On each side of a rover, one shaft carries the whole suspension arm on the frame, in dust, turning ±25°. Measured outward from the inner face of the frame's bearing housing, two 20 mm bore bearings lie at 0–12 and 54–66 mm with a spacer between their inner rings, and the arm's hub, bored 20 mm, reaches from 66 to 118 mm. The shaft goes in from outside and must clamp hub, rings and spacer as one stack, against a 5 mm washer with a 12.4 mm bore and an M12 locknut 14.4 mm high at the inner end. A landing puts 780 N on it at 170 mm. Two are needed a year.

The shaft works as axle and clamping bolt in one. The bending moment at the outer bearing is 780 N × 110 mm = 86 N m.

It is turned from 24 mm hexagon bar, so the head needs no milling. A 23.5 mm collar under the head bears on the hub. The journal is 19.98 mm, which slides through bearings and hub.

The journal ends 0.5 mm short of the 118 mm stack. Otherwise the washer could seat on the shaft's shoulder and leave the rings loose. The M12 thread is long enough for washer and locknut.

A 12 mm hole, 100 mm deep from the head, saves about 90 g. The hollow section has a modulus of 0.68 cm³, so the stress is 126 MPa, which stainless 303 bears. The hole stops well before the thread, where the section is smallest. Stainless needs no coating on the sliding fits.

CAD program (build123d, mm):

```python
"""Rocker shaft. z = 0 is the collar's face on the hub's outer end, 118 mm outward from the housing's inner face; z points inward."""

from math import radians, tan
from build123d import *

PLATE = 3.04
PITCH = {3: 0.5, 4: 0.7, 5: 0.8, 6: 1, 8: 1.25, 10: 1.5, 12: 1.75}
BEARINGS = {"6001": (12, 28, 8), "6003": (17, 35, 10), "6004": (20, 42, 12), "6203": (17, 40, 12), "7201": (12, 32, 10), "F6804": (20, 32, 7)}
SLIP = 0.02  # off a shaft that slides through a bearing or a reamed hole
LEAD_IN = 0.5
LEG_Y = 350
TUBE = 30
LEG_OUT = LEG_Y + TUBE / 2
ROCKER_SHAFT_HOLE = (12, 100)
HOUSING_IN = 250
ROCKER_GRIP = LEG_OUT + PLATE - HOUSING_IN
ROCKER_SHAFT = (BEARINGS["6004"][0], ROCKER_GRIP, 12, 21, 24, 5, 23.5)


def profile(*turns):
    """The half section of a turned piece about z, from corners (diameter, z) or (diameter, z, chamfer)."""
    spots, points = [Vector(t[0] / 2, 0, t[1]) for t in turns], []
    for k, (spot, turn) in enumerate(zip(spots, turns)):
        points += [spot + (other - spot).normalized() * turn[2] for other in (spots[k - 1], spots[(k + 1) % len(spots)])] if turn[2:] else [spot]
    return Face(Wire.make_polygon(points))


def along(point, way, x=None):
    """A place at the point whose z points this way."""
    return Plane(point, x_dir=x, z_dir=way).location


def drilled(places, diameter, depth):
    """Blind holes with a drill's point into the faces whose outward normals are the places' z."""
    with Locations(*places):
        add(Solid.revolve(profile((0, 0), (0, -depth - diameter / 2 / tan(radians(59))), (diameter, -depth), (diameter, 0)), 360, Axis.Z), mode=Mode.SUBTRACT)


Z = Vector(0, 0, 1)


def threaded_end(journal, shoulder, size, length):
    """Corners from a journal's end through the relief groove to the thread's tip."""
    core, relief = size - 1.5 * PITCH[size], shoulder + 2 * PITCH[size]
    return [(journal, shoulder, LEAD_IN), (core, shoulder), (core, relief), (size, relief), (size, shoulder + length, round(0.65 * PITCH[size], 1)), (0, shoulder + length)]


def pivot_shaft(journal, grip, size, length, flats, head, collar):
    """Turned from hexagon bar. The journal ends short of its stack, so that the locknut, tightened to 20 N m, clamps the inner rings."""
    with BuildPart() as part:
        revolve(profile((0, -1), (collar, -1), (collar, 0), (journal - SLIP, 0), *threaded_end(journal - SLIP, grip - 0.5, size, length)), Axis.Z)
        with BuildSketch(Plane.XY.offset(-1)):
            RegularPolygon(flats / 2, 6, major_radius=False)
        extrude(amount=-head)
    return part.part


with BuildPart() as part:
    add(pivot_shaft(*ROCKER_SHAFT))
    drilled([along((0, 0, -1 - ROCKER_SHAFT[5]), -Z)], *ROCKER_SHAFT_HOLE)

result = part.part
```
